- Top plate of a wheeled robot stand. It ties the frame together and carries two columns with their rear braces.
- Datum: centre of the top face, y to the rear.
- Frame below: 600 × 600 mm, corners cut by 40 mm. M8 screws enter its members along x = −280, 0 and 280 and along y = ±280, at ±83.3 and ±250.
- Column feet at x ±92.5, y −104: four M6 each on a 32 mm square, screwed from below.
- Brace feet: M8 bolts at x ±55 and ±95, y 100 and 140.
- Casters at ±225, ±225: carry their M6 pattern, a 58 mm square, through the plate.
- With the robot reaching forward, each brace foot pulls up with 350 N and each column presses down with 550 N. Tilt here is magnified at the robot's hands.
- Weight low down is welcome. 120 a year, dry rooms.

The plate is flat with many holes, so I laser-cut it from S235 and powder coat it. The frame gives the outline; thickness is what I choose.

A brace foot pulls 75 mm from the centre rail, on a 280 mm span. A strip 150 mm wide sees 350 × 75 × 205 / 280 = 19 N m, only about 21 MPa at 6 mm. A column presses harder, 92.5 mm from that rail: 550 × 92.5 × 187.5 / 280 = 34 N m on a like strip, about 38 MPa. Stiffness decides instead. The brace's strip lifts about 0.17 mm and the column's sinks about 0.35 mm. Over the 224 mm between them that leans the column by 2.3 mm in each metre of height. At 3 mm both would move eight times as much, 4.2 mm together, and the lean would be some 19 mm in each metre. So I take 6 mm. The plate then weighs 16.7 kg, which helps the stand where it sits.

All holes are plain clearance: 9 mm for M8 and 6.6 mm for M6. The threads are in the neighbours, so the plate needs no work after cutting except its coat.

The model, in OpenSCAD:

```openscad
// Deck.

$fn = 96;

COLUMN_Y = -104;
CLEAR_6 = 6.6;
CLEAR_8 = 9;
BASE = 600;
BASE_CLIP = 40;
BASE_PLATE_T = 6;
RAIL = 40;  // 40 x 40 T-slot section, 8 mm slots
RAIL_X = (BASE - RAIL) / 2;
RAIL_SCREW_SPAN = 500;
DECK_STATIONS = [for (k = [0:3]) RAIL_SCREW_SPAN * (k / 3 - 0.5)];
CASTER_XY = 225;
CASTER_PITCH = 58;
COLUMN_X = 92.5;
FOOT_PITCH = 32;
BRACE_BOLTS = [for (x = [55, 95], y = [204, 244]) [x, y]];
BOTH = [1, -1];

// Each child and its mirror image across the second axis.
module paired() {
    children();
    mirror([1, 0]) children();
}

module drill(points, d) {
    for (p = points) translate(p) circle(d = d);
}

// Four holes at the corners of a square.
module square_holes(pitch, d) {
    drill([for (x = BOTH, y = BOTH) [x, y] * pitch / 2], d);
}

module base_outline() {
    hull() {
        square([BASE, BASE - 2 * BASE_CLIP], center = true);
        square([BASE - 2 * BASE_CLIP, BASE], center = true);
    }
}

module rail_screws(stations) {
    drill([for (x = [-RAIL_X, 0, RAIL_X], s = stations) [x, s]], CLEAR_8);
    drill([for (y = [-RAIL_X, RAIL_X], s = stations) [s, y]], CLEAR_8);
}

module deck() {
    translate([0, 0, -BASE_PLATE_T])
        linear_extrude(BASE_PLATE_T)
            difference() {
                base_outline();
                rail_screws(DECK_STATIONS);
                for (x = BOTH, y = BOTH)
                    translate([x, y] * CASTER_XY) square_holes(CASTER_PITCH, CLEAR_6);
                paired() {
                    translate([COLUMN_X, COLUMN_Y]) square_holes(FOOT_PITCH, CLEAR_6);
                    translate([0, COLUMN_Y]) drill(BRACE_BOLTS, CLEAR_8);
                }
            }
}

deck();
```
